In a cassette deck the cassette is pressed back against four points. Two are guide pins near its lower edge; this part is one of the other two, behind the upper corners.
- It stands on a steel plate 1.2 mm thick, whose front face is 27 mm behind the deck's face.
- The cassette's back must rest at a depth of 14.3 mm.
- Two springs press the cassette back with 2.2 N in all, shared by the four points.
- The cassette carrier's cross bar swings past below, so nothing may stand more than 3 mm from the pin's axis in front of the plate.
- It must never work loose, as cassettes are pushed in thousands of times.
- Two per deck: 200,000 a year.

The depth is what matters: 27 less 14.3 makes a pin 12.7 mm long in front of the plate. The force is tiny, so I size the pin for handling and for a square seat. A 4 mm body stays 1 mm inside the room left by the cross bar, and its flat end gives the cassette a fair area to lie on.

The body steps down to a 3 mm tail through the 1.2 mm plate. The step lies on the plate's face and sets the length without adjustment. The tail's end is then set to a head of 4.2 mm, 0.6 mm thick, so no thread can loosen.

At 200,000 a year I cold head it from soft C10C steel, which forms the step without waste and lets the tail spread without cracking. Nickel plating keeps it from rusting where cassettes rub.

The part in CadQuery (millimetres):

```python
"""Seat pin. The cassette's upper corners lie on its end.

Z = 0 is the plate's front face, 27 mm behind the deck's face; the body stands forward from it, along -Z.
"""

import cadquery as cq

STRUT_X = 28.2
CASSETTE_X = (5.7, 14.3)
CHASSIS_T = 1.2
BACK_X = STRUT_X
CHASSIS_X = round(BACK_X - CHASSIS_T)
RIVET_D, SHOULDER_D = 3, 4


def staked_tail(z, blank):
    """Shank through the chassis and its set head; as a blank, the same metal as a plain shank."""
    shank = CHASSIS_T + (0.6 * (4.2 / RIVET_D) ** 2 if blank else 0)
    tail = cq.Workplane("XY", origin=(0, 0, z)).circle(RIVET_D / 2).extrude(shank)
    if not blank:
        tail = tail.faces(">Z").workplane().circle(4.2 / 2).extrude(0.6)
    return tail


blank = False

pin = (
    cq.Workplane("XY")
    .circle(SHOULDER_D / 2)
    .extrude(CASSETTE_X[1] - CHASSIS_X)
    .union(staked_tail(0, blank))
)

result = pin
```
